- Closes one end of a magnetic fluid brake and leads 0.5 mWb from the core to a ring of blades between radii 21.4 and 25.9. Datum: middle of the brake, z outward along its axis.
- Core: Ø21, with a spigot Ø19.98 from z 9.26 to 15.26.
- Sleeve: its end face at z 9.41 runs from radius 14.4 to 21.2. Blade grooves cut it down to radius 20.1. Oil outside must not reach the coil inside.
- Three rods of Ø3 on radius 16.7, 120° apart, clamp the stack. A Ø2.2 lead sleeve passes at radius 12.9, opposite one rod.
- Lip seal 52 x 55 x 2.4 mm, z 10.2 to 12.6, in a housing bore of Ø55. It needs backing against oil pressure.
- Outer neighbour: a Ø40 recess with its floor at z 15.75, in a face at z 14.5.
- 3,000 a year.

The plate is a magnetic path first, so it is mild steel, turned from bar. Its bore surrounds the core's spigot over about 5 mm. That is 2π × 10 × 5.15 = 324 mm², close to the core's own 346 mm², so the joint hardly chokes the flux.

Outside, a Ø52 seat carries the seal, with a 20° ramp at its start. A Ø54.4 rim behind the seal backs it and clears the housing by 0.3 mm. A Ø39.98 pilot centres the plate in the recess.

An O-ring keeps the coil dry. Its 1 mm cord lies at radius 19 to 20, between the rod holes and the blade grooves. A groove 0.8 mm deep squeezes it by a fifth. The rod holes are 3.03 mm, so the rods also locate the plate in rotation.

CAD program (build123d, mm):

```python
"""Side plate."""

import math
from build123d import *

LEAD = 0.4  # lead-in chamfer of the pilot
SLIP = 0.02
ROTORS, BLADE_T, GAP = 40, 0.2, 0.032
BLADE_STEP = BLADE_T + GAP
STACK = (2 * ROTORS + 1) * BLADE_STEP + GAP
CORE_END_D = 20
CORE_SEAT_LEAD = 0.3
ROD_HOLE = 3.03
ROD_R = 16.7
ROD_ANGLES = (90, 210, 330)
SEAL_SEAT_D = 52
SEAL_Z = (10.2, 12.6)
SEAL_SEAT_LEAD = (0.15, 0.4)
PLATE_D, PLATE_RIM, PLATE_BACK, PLATE_PILOT_D = 54.4, 14, 15.75, 40
ORING_BORE, ORING_CORD, ORING_GROOVE_W, ORING_GROOVE_H = 38, 1, 1.5, 0.8
COIL_LEAD_R = 12.9
COIL_LEAD_D = 2.2
CUT = Mode.SUBTRACT


def polar(r, angle):
    return (r * math.cos(math.radians(angle)), r * math.sin(math.radians(angle)))


def outline(points, plane=Plane.XY, grown=0.0):
    with BuildSketch(plane) as sketch:
        Polygon(*points, align=None)
        if grown:
            offset(amount=grown, kind=Kind.INTERSECTION)
    return sketch.sketch


def half_section(*points):
    """The (radius, z) section of a turned piece."""
    return outline(points, Plane.XZ)


h, seat, rim, pilot, hole = STACK / 2, SEAL_SEAT_D / 2, PLATE_D / 2, (PLATE_PILOT_D - SLIP) / 2, CORE_END_D / 2
with BuildPart() as part:
    revolve(half_section((hole + CORE_SEAT_LEAD, h), (seat - SEAL_SEAT_LEAD[0], h), (seat, h + SEAL_SEAT_LEAD[1]), (seat, SEAL_Z[1]), (rim, SEAL_Z[1]), (rim, PLATE_RIM), (pilot, PLATE_RIM),
                         (pilot, PLATE_BACK - LEAD), (pilot - LEAD, PLATE_BACK), (hole, PLATE_BACK), (hole, h + CORE_SEAT_LEAD)), Axis.Z)
    with BuildSketch(Plane.XY.offset(h)):  # O-ring groove
        Circle((ORING_BORE + ORING_CORD + ORING_GROOVE_W) / 2)
        Circle((ORING_BORE + ORING_CORD - ORING_GROOVE_W) / 2, mode=CUT)
    extrude(amount=ORING_GROOVE_H, mode=CUT)
    with Locations(*[polar(ROD_R, a) for a in ROD_ANGLES]):
        Hole(ROD_HOLE / 2)
    with Locations((0, -COIL_LEAD_R)):
        Hole(COIL_LEAD_D / 2)

result = part.part
```
